All connections of our 100 m ROV (50 a year) pass through this cap; it also cools the electronics.

The tube it closes is 106 mm outside; its bore is 101.2 mm for 7 mm, then 100 mm to 22 mm. Four M3 screws come through its wall at 45 degrees, 4.5 mm from the end. On the wet side stand seven thruster sockets, a depth sensor and a relief valve, all M8 x 1 with 8 x 2 mm O-rings; the sockets are 14 mm across flats. An M14 x 1 tether socket with a 14 x 1.5 mm O-ring has a 2.5 mm pin 15 mm below its axis. Its post rises on the centreline, and the valve's port 22 mm to the right, seen from the nose. A 4.6 mm key enters the rim from below, 4 mm behind the tube's end. The electronics tray's two M3 screws sit 44.5 mm either side, 3.5 mm below the axis, 22 mm inside the tube.

Aluminium 6061 conducts the tray's heat and holds the threads. The floor is 6.5 mm over an 82 mm bore. Taking only the 4.9 mm under the O-ring recesses, the plate formula gives 1.24 x 1.0 MPa x (41 / 4.9)² = 87 MPa. Hole edges may see twice that, still below yield.

Ports of one size stand at least 19 mm apart, since a 14 mm hexagon is 16.2 mm over its corners. The tether socket has a plain 14.2 mm hole for a nut inside, and a blind hole for its pin.

The spigot is stepped, 101 then 99.8 mm, so the seals pass the tube's screw holes freely. Two grooves of 95.8 mm squeeze 2.62 mm O-rings by 20%. Two 2 mm slots at the rim take a blade, because such a seal won't pull out by hand. The cap is turned, milled, drilled and anodised.

The part in FreeCAD (millimetres):

```python
"""Rear cap. z = 0 on the wet face, 8 mm behind the tube's end; z points into the tube, toward the nose, and y up."""

import math
import FreeCAD as App
import Part
from FreeCAD import Vector

LEAD_IN = 0.5
PITCH = {2: 0.4, 3: 0.5, 4: 0.7, 5: 0.8, 8: 1, 10: 1, 14: 1}
TUBE_ID = 100
CAP_T = 8
CAP_FLOOR = 6.5
CAP_D = 106
CAP_BORE = 82
PRY_W, KEY_D, KEY_DEEP = 2, 5, 3.5              # two slots for a blade behind the tube's end, and the hole for the key
PLUG_L, PLUG_PLAY = 22, 0.2                     # the spigot's length, and its play in the bore
STEP_D, STEP_L = 101.2, 7                       # the tube's rear mouth lets the O-rings pass the screw holes untouched
GROOVE_D = 95.8
GROOVE_W = 3.3
GROOVES = (11, 17)
CAP_SCREW_ANGLES, CAP_SCREW_IN, CAP_TAP, CAP_DRILL = (45, 135, 225, 315), 4.5, 6.3, 7.2
TETHER_R = 26
SENSOR_AT = (22, 22)
PAIR_PORTS, SIDE_PORT = [(31, 0), (25.5, -19.5), (9.5, -31)], (0, -6)   # wing, lift and lower thrusters; sideways thruster
PORT_SEATS = {8: (13, 1.6), 14: (17.8, 1.2)}    # recesses for O-rings 8 x 2 and 14 x 1.5
TETHER_HOLE, TETHER_PIN, TAB_TAP, TAB_DRILL = 14.2, (2.5, 3, 15), 7, 8.5    # pin: diameter, length, from the socket's axis
TAB_HOLE = (44.5, -3.5)
SIDES = (-1, 1)


def at(point, way=(0, 0, 1)):
    """A place at point whose z is way."""
    return Vector(*point), Vector(*way)


def polar(r, angle):
    return r * math.cos(math.radians(angle)), r * math.sin(math.radians(angle))


def radial(r, z, angles):
    """Places on a cylinder, looking outward."""
    return [at((*polar(r, a), z), (*polar(1, a), 0)) for a in angles]


def contour(points):
    """The half section of a round piece from (r, z) corners."""
    return Part.Face(Part.makePolygon([Vector(r, 0, z) for r, z in points + points[:1]]))


def revolved(section):
    return section.revolve(Vector(0, 0, 0), Vector(0, 0, 1), 360)


def holes(shape, places, d, depth):
    return shape.cut([Part.makeCylinder(d / 2, depth, point, way * -1) for point, way in places])


def tapped(shape, places, d, thread, drilled):
    """Blind tapped holes that end in the drill's point."""
    core = (d - PITCH[d]) / 2
    shape = holes(shape, places, d, thread)
    shape = holes(shape, places, 2 * core, drilled)
    return shape.cut([Part.makeCone(core, 0, core * math.tan(math.radians(31)), point - way * drilled, way * -1)
                      for point, way in places])


def block(xs, ys, zs):
    return Part.makeBox(*[abs(b - a) for a, b in (xs, ys, zs)], Vector(min(xs), min(ys), min(zs)))


def groove_section(root_d, z0, z1):
    return contour([(root_d / 2, z0), (root_d / 2 + 3, z0), (root_d / 2 + 3, z1), (root_d / 2, z1)])


PLUG_R = (TUBE_ID - PLUG_PLAY) / 2
STEP_R = (STEP_D - PLUG_PLAY) / 2
CAP_OUTSIDE = [(PLUG_R - LEAD_IN, CAP_T + PLUG_L), (PLUG_R, CAP_T + PLUG_L - 1), (PLUG_R, CAP_T + STEP_L + 1), (STEP_R, CAP_T + STEP_L), (STEP_R, CAP_T),
               (CAP_D / 2, CAP_T), (CAP_D / 2, LEAD_IN), (CAP_D / 2 - LEAD_IN, 0)]
LEAD_PORTS = [(s * x, z) for x, z in PAIR_PORTS for s in SIDES] + [SIDE_PORT]      # thrusters 1 to 7
DEPTH_PORT, VENT_PORT = [(s * SENSOR_AT[0], SENSOR_AT[1]) for s in SIDES]
TETHER_PORT, PIN_AT, SMALL_PORTS = (0, TETHER_R), (0, TETHER_R - TETHER_PIN[2]), LEAD_PORTS + [DEPTH_PORT, VENT_PORT]
PIN_HOLE, PRY_X, KEY_PLACE = (TETHER_PIN[0] + 0.1, TETHER_PIN[1] + 0.5), STEP_D / 2, radial(CAP_D / 2, CAP_T / 2, (270,))[0]

top, outward = CAP_T + PLUG_L, (0, 0, -1)
cap = revolved(contour(CAP_OUTSIDE + [(0, 0), (0, CAP_FLOOR), (CAP_BORE / 2, CAP_FLOOR), (CAP_BORE / 2, top)]))
for z in GROOVES:
    cap = cap.cut(revolved(groove_section(GROOVE_D, CAP_T + z - GROOVE_W / 2, CAP_T + z + GROOVE_W / 2)))
for ports, thread, through in ((SMALL_PORTS, 8, 8), ([TETHER_PORT], 14, TETHER_HOLE)):
    cap = holes(cap, [at((x, y, 0), outward) for x, y in ports], through, CAP_FLOOR)
    cap = holes(cap, [at((x, y, 0), outward) for x, y in ports], *PORT_SEATS[thread])
cap = holes(cap, [at((*PIN_AT, 0), outward)], *PIN_HOLE)
cap = holes(cap, [KEY_PLACE], KEY_D, KEY_DEEP)
for s in SIDES:
    cap = cap.cut(block((s * PRY_X, s * CAP_D), (-CAP_D, CAP_D), (CAP_T - PRY_W, CAP_T)))
cap = tapped(cap, radial(STEP_R, CAP_T + CAP_SCREW_IN, CAP_SCREW_ANGLES), 3, CAP_TAP, CAP_DRILL)
cap = tapped(cap, [at((s * TAB_HOLE[0], TAB_HOLE[1], top)) for s in SIDES], 3, TAB_TAP, TAB_DRILL)

result = cap.removeSplitter()
Part.show(result)
```
